- Inside the gear well of a hobbing machine, a bearing sleeve has to stand between a bevel gear and a differential. This part holds it up from the well's floor.
- Datum: the sleeve's axis, at the face its flange seats on. The axis is horizontal.
- Sleeve: 90 mm diameter, reaching 96 mm back from the face. Its flange is 130 mm across and has four M8 screws on a 110 mm circle, which reach 14 mm past the face. It goes in from the bevel side.
- Floor: a machined pad 105 mm below the axis, 210 mm wide, from 61 mm behind the face to 15 mm in front.
- Ceiling 150 mm above the axis.
- Load: about 0.6 kN of tooth force, 56 mm in front of the face.
- The gears' alignment must return after the part has been taken out.
- Oil splash; 60 a year.

Position matters more here than strength. If the whole 0.6 kN pushed along the shaft, the upright would see 600 x 105 / 14,600 = 4 MPa at its foot, so grey iron is ample.

The upright is a 24 mm plate, 152 mm wide at the foot and rounded over the bore. That thickness holds M8 threads 18 mm deep and leaves 6 mm behind them. The foot is 70 x 204 x 20 mm and runs out on both sides of the plate, so the pedestal can't rock along the shaft.

Four M10 screws stand at 88 mm from the middle, outside the upright, where a key reaches them from above. Two 8 mm dowels, reamed through foot and floor together, bring the axis back after removal.

It is sand-cast lying flat and parted in the middle of the plate, with draft both ways. The foot is milled first and the 90 mm seat bored from it, which sets the 105 mm height directly.

The part in CadQuery (millimetres):

```python
"""Sun pedestal. The brief's datum lies at x = -328, y = 0, z = 450; x runs toward the bevel gear, z up."""

import cadquery as cq

SLIP = 0.02
SLEEVE_D = 90
SLEEVE_FLANGE = 20
SLEEVE_CIRCLE = 110
PINION_BACK = 88
WALL = 20
PLINTH_TOP = 320
DRAFT = 1.5  # degrees
WELL_FLOOR = PLINTH_TOP + WALL
MAIN_X, MAIN_Z = -220, 450
DIFF_WALL = MAIN_X - PINION_BACK - SLEEVE_FLANGE
PEDESTAL_X, PEDESTAL_Z = (DIFF_WALL - 58, DIFF_WALL + 12), (WELL_FLOOR + 5, WELL_FLOOR + 25)
PEDESTAL_WEB = (DIFF_WALL - 24, DIFF_WALL)


def sun_pedestal_casting():
    middle = sum(PEDESTAL_WEB) / 2
    length = PEDESTAL_X[1] - PEDESTAL_X[0]
    centre = sum(PEDESTAL_X) / 2

    # The foot narrows with the draft from the middle of the web to both ends
    foot_z = (PEDESTAL_Z[0] - 10, PEDESTAL_Z[1])
    foot = cq.Sketch().rect(2 * 102, foot_z[1] - foot_z[0]).vertices().fillet(4)
    foot_plane = cq.Workplane("YZ", origin=(middle, 0, sum(foot_z) / 2))
    pedestal = foot_plane.placeSketch(foot).extrude(PEDESTAL_X[1] - middle, taper=DRAFT)
    pedestal = pedestal.union(
        foot_plane.placeSketch(foot).extrude(PEDESTAL_X[0] - middle, taper=DRAFT)
    )

    # Web
    top = MAIN_Z + 68
    web = (
        cq.Sketch()
        .polygon([
            (76, PEDESTAL_Z[0]), (68, top), (-68, top), (-76, PEDESTAL_Z[0]),
            (76, PEDESTAL_Z[0]),
        ])
        .vertices(">Y")
        .fillet(60)
    )
    pedestal = pedestal.union(
        cq.Workplane("YZ", origin=(middle, 0, 0))
        .placeSketch(web)
        .extrude(DIFF_WALL - middle, both=True, taper=2)
    )

    # Flat underside
    return pedestal.cut(
        cq.Workplane("XY", origin=(centre, 0, PLINTH_TOP))
        .rect(length + 2, 2 * 110)
        .extrude(PEDESTAL_Z[0] - PLINTH_TOP)
    )


def make_sun_pedestal():
    """Stands on the floor of the gear well and carries the shaft between main bevel and differential."""
    centre = sum(PEDESTAL_X) / 2
    screw_pitch = PEDESTAL_X[1] - PEDESTAL_X[0] - 2 * 14
    return (
        sun_pedestal_casting()
        # The bore and tapped holes that take a bearing sleeve
        .copyWorkplane(cq.Workplane("YZ", origin=(DIFF_WALL, 0, MAIN_Z)))
        .pushPoints([(0, 0)])
        .hole(SLEEVE_D, PEDESTAL_WEB[1] - PEDESTAL_WEB[0])
        .polarArray(SLEEVE_CIRCLE / 2, 45, 360, 4)
        .hole(8, 25 - 11 + 8 / 2)
        # Clearance holes and counterbores for the M10 screws
        .copyWorkplane(cq.Workplane("XY", origin=(centre, 0, PEDESTAL_Z[1])))
        .rarray(screw_pitch, 2 * 88, 2, 2)
        .cboreHole(11, 18, 7)
        # Dowel holes
        .pushPoints([(0, -88), (0, 88)])
        .hole(8 + SLIP)
    )


result = make_sun_pedestal()
```
